A small door in the side of an outdoor robot gives access to its main fuse. Something has to keep rain and mud out between the door and the painted wall.

Requirements, measured from the door's centre:
- Door: flat, 236 × 126 mm, with 9 mm corner radii.
- Wall opening: 200 × 90 mm with 10 mm corner radii.
- Six M4 screws at x −109, 0 and 109, y ±54.
- On each screw a washer, 10 mm across and 1 mm thick, sits between door and wall and sets the gap at 1 mm.
- The door is opened now and then for service and must seal again.
- The door is 2 mm sheet, so the seal must not need much force.
- 30 a year.

The gap is fixed at 1 mm by the washers, so the seal has to be thicker than that and soft enough for a 2 mm door to flatten between screws about 109 mm apart. Closed-cell foam does both. Solid rubber squeezed as far would push the door out between its screws.

I take 1.5 mm sheet, squeezed by a third, and cut the frame in one piece so that there is no joint to leak. It follows the door's outline and leaves the 200 × 90 mm opening free.

The washers must touch both the door and the wall, so each gets a 10.5 mm hole. On the 18 mm border this leaves 3.75 mm of foam on either side of the hole, and the seal runs unbroken both inside and outside the screws.

The model, in CadQuery:

```python
"""Service gasket."""

import cadquery as cq

GASKET_T = 1.5
SPACER_HOLE = 10.5
DOOR_BORDER = 18
SERVICE_OPENING = (200, 90)
SERVICE_SCREWS = [(i * (SERVICE_OPENING[0] + DOOR_BORDER) / 2, j * (SERVICE_OPENING[1] + DOOR_BORDER) / 2) for i in (-1, 0, 1) for j in (-1, 1)]


def door_outline(opening, screws, hole):
    return (
        cq.Sketch()
        .rect(opening[0] + 2 * DOOR_BORDER, opening[1] + 2 * DOOR_BORDER)
        .vertices()
        .fillet(DOOR_BORDER / 2)
        .reset()
        .push(screws)
        .circle(hole / 2, mode="s")
        .reset()
    )


opening = SERVICE_OPENING
screws = SERVICE_SCREWS

window = cq.Workplane("XY").rect(*opening).extrude(GASKET_T).edges("|Z").fillet(4)

gasket = (
    cq.Workplane("XY")
    .placeSketch(door_outline(opening, screws, SPACER_HOLE))
    .extrude(GASKET_T)
    .cut(window)
)

result = gasket
```
